This shaft drives a 3 m stone-cutting disc at 125 rpm. Distances run from the outer face of the drive-end bearing towards the disc.

- Bearings, 100 mm bore, 46 mm wide: at 0 and at 916 mm. A tube of 101.6 mm bore keeps their inner rings apart.
- Seal sleeves, 60 mm long, outside each bearing.
- Belt pulley's bush, 100 mm bore: −162 to −60 mm.
- Disc hub and flanges: 1,022 to 1,210.5 mm. The hub itself is 100 mm long and bored 99.90 mm, for a shrink fit; the disc and its two flanges have 100 mm bores.
- Both hubs use 28 × 16 × 90 keys. A washer with one M24 screw clamps the stack at each end.

Torque is 3,230 N m, 4,850 at peak. The belt then pulls 27 kN at −136 mm. Disc and flanges weigh 6.2 kN at 1,166 mm.

Our lathe takes 1 m, our grinder 1.5 m. Six a year.

The stack is 1,372.5 mm long, and the shaft ends 1.5 mm short of each washer, so that the screws clamp the stack and not the shaft. At 1,369.5 mm it is too long for the lathe. I start from peeled 42CrMo4 bar, saw it, and grind only the seats and ends.

The tube spaces the bearings, so no shoulders are needed. The middle stays at 101 mm. The bearing seats are 100.02 mm for a tight fit, and the ends 99.96 mm, so that sleeves and flanges slide on. Only the hub is bored 0.06 mm smaller than the shaft's end, and is heated to go on. A 2 mm cone leads onto each seat.

Bending is worst at the drive-end bearing: 27 kN × 159 mm = 4.3 kN m, or 44 MPa, with 25 MPa of shear from torque. Together that is 61 MPa, low for this steel.

Two keyways 10 mm deep are milled, and each end has an M24 thread 48 mm deep. The grinder holds the shaft between centres, which in a plain hole would bear on the thread's sharp first turn. So each mouth has a 60° countersink, 30 mm across, cut before grinding.

The model, in FreeCAD:

```python
"""Spindle, along z from its pulley end towards the disc.

The outer face of the drive-end bearing, from which the brief measures, lies at z = 160.5.
Names in _Y count from a point 445 mm beyond that face, towards the disc.
"""

import math
import FreeCAD as App
import Part
from FreeCAD import Vector

EDGE = 1  # lead-in chamfer of turned pieces
PITCHES = {24: 3}
TAP_DRILL = {24: 21}
SPINDLE_D = 100
SEAT_FIT = 0.02
SLIP_FIT = 0.04
SPINDLE_BEARING = (100, 180, 46)  # 22220
FRONT_BEARING_Y, SPINDLE_BODY, SLEEVE_W, HUB_W, FLANGE_T = -445, (101, 870), 60, 100, 39.5
TAPER_BUSH = (146, 102)
SPINDLE_END_Y = FRONT_BEARING_Y - SLEEVE_W - TAPER_BUSH[1]
REAR_BEARING_Y = FRONT_BEARING_Y + SPINDLE_BEARING[2] + SPINDLE_BODY[1]
HUB_Y = REAR_BEARING_Y + SPINDLE_BEARING[2] + SLEEVE_W
DISC_Y = HUB_Y + HUB_W + FLANGE_T
DISC_T = 9.5
NOSE_Y = DISC_Y + DISC_T + FLANGE_T
END_GAP, LEAD_IN = 1.5, 2  # the shaft ends short of its end washers; a cone leads onto each bearing seat
SPINDLE_Y, SPINDLE_LENGTH = SPINDLE_END_Y + END_GAP, NOSE_Y - SPINDLE_END_Y - 2 * END_GAP
SPINDLE_SEAT, SPINDLE_END = (SPINDLE_D + SEAT_FIT, SPINDLE_BEARING[2] - LEAD_IN), SPINDLE_D - SLIP_FIT
SPINDLE = [(SPINDLE_END, FRONT_BEARING_Y - SPINDLE_Y), (SPINDLE_END, LEAD_IN, SPINDLE_SEAT[0]), SPINDLE_SEAT, SPINDLE_BODY, SPINDLE_SEAT,
           (SPINDLE_SEAT[0], LEAD_IN, SPINDLE_END), (SPINDLE_END, NOSE_Y - END_GAP - HUB_Y + SLEEVE_W)]
SPINDLE_KEY = (28, 16, 90, 10, 6.4)
SPINDLE_KEYS = (TAPER_BUSH[1] / 2, HUB_Y + HUB_W / 2 - SPINDLE_Y)
CENTRE_SEAT = 30  # across the 60 degree countersinks in which the grinder's centres run


def drilled(part, d, depth, place, way):
    """Blind hole that ends in the drill's point; way points into the hole."""
    point = d / 2 / math.tan(math.radians(59))
    part = part.cut(Part.makeCylinder(d / 2, depth, place, way))
    return part.cut(Part.makeCone(d / 2, 0, point, place + way * depth, way))


def tapped(part, d, depth, place, way):
    """Blind thread, drilled three pitches deeper."""
    part = drilled(part, TAP_DRILL[d], depth + 3 * PITCHES[d], place, way)
    return part.cut(Part.makeCylinder(d / 2, depth, place, way))


def contour(steps):
    """(r, z) along steps of (diameter, length), or cones of (diameter, length, diameter), with a chamfer at both ends."""
    points, z = [], 0
    for step in steps:
        points.append((step[0] / 2, z))
        z += step[1]
        points.append((step[::2][-1] / 2, z))
    first, last = points[0][0], points[-1][0]
    points[:1] = [(first - EDGE, 0), (first, EDGE)]
    points[-1:] = [(last, z - EDGE), (last - EDGE, z)]
    return list(dict.fromkeys(points))


def turned(outside):
    rim = contour(outside)
    points = [Vector(r, 0, z) for r, z in rim + [(0, rim[-1][1]), (0, 0)]]
    face = Part.Face(Part.makePolygon(points + points[:1]))
    return face.revolve(Vector(0, 0, 0), Vector(0, 0, 1), 360)


def key_shape(key, z=0):
    """Round-ended keyway, from its floor out past the shaft."""
    x = SPINDLE_D / 2 - key[3]
    r = key[0] / 2
    low, high = z - key[2] / 2, z + key[2] / 2
    a, b = Vector(x, r, low + r), Vector(x, r, high - r)
    c, d = Vector(x, -r, high - r), Vector(x, -r, low + r)
    wire = Part.Wire([
        Part.LineSegment(a, b).toShape(),
        Part.Arc(b, Vector(x, 0, high), c).toShape(),
        Part.LineSegment(c, d).toShape(),
        Part.Arc(d, Vector(x, 0, low), a).toShape(),
    ])
    return Part.Face(wire).extrude(Vector(SPINDLE_D - x, 0, 0))


piece = turned(SPINDLE)
for z in SPINDLE_KEYS:
    piece = piece.cut(key_shape(SPINDLE_KEY, z))
ends = ((Vector(0, 0, 0), Vector(0, 0, 1)), (Vector(0, 0, SPINDLE_LENGTH), Vector(0, 0, -1)))
for place, way in ends:
    piece = tapped(piece, 24, 48, place, way)
    seat_depth = (CENTRE_SEAT - TAP_DRILL[24]) / 2 / math.tan(math.radians(30))
    piece = piece.cut(Part.makeCone(CENTRE_SEAT / 2, TAP_DRILL[24] / 2, seat_depth, place, way))

result = piece
Part.show(result)
```
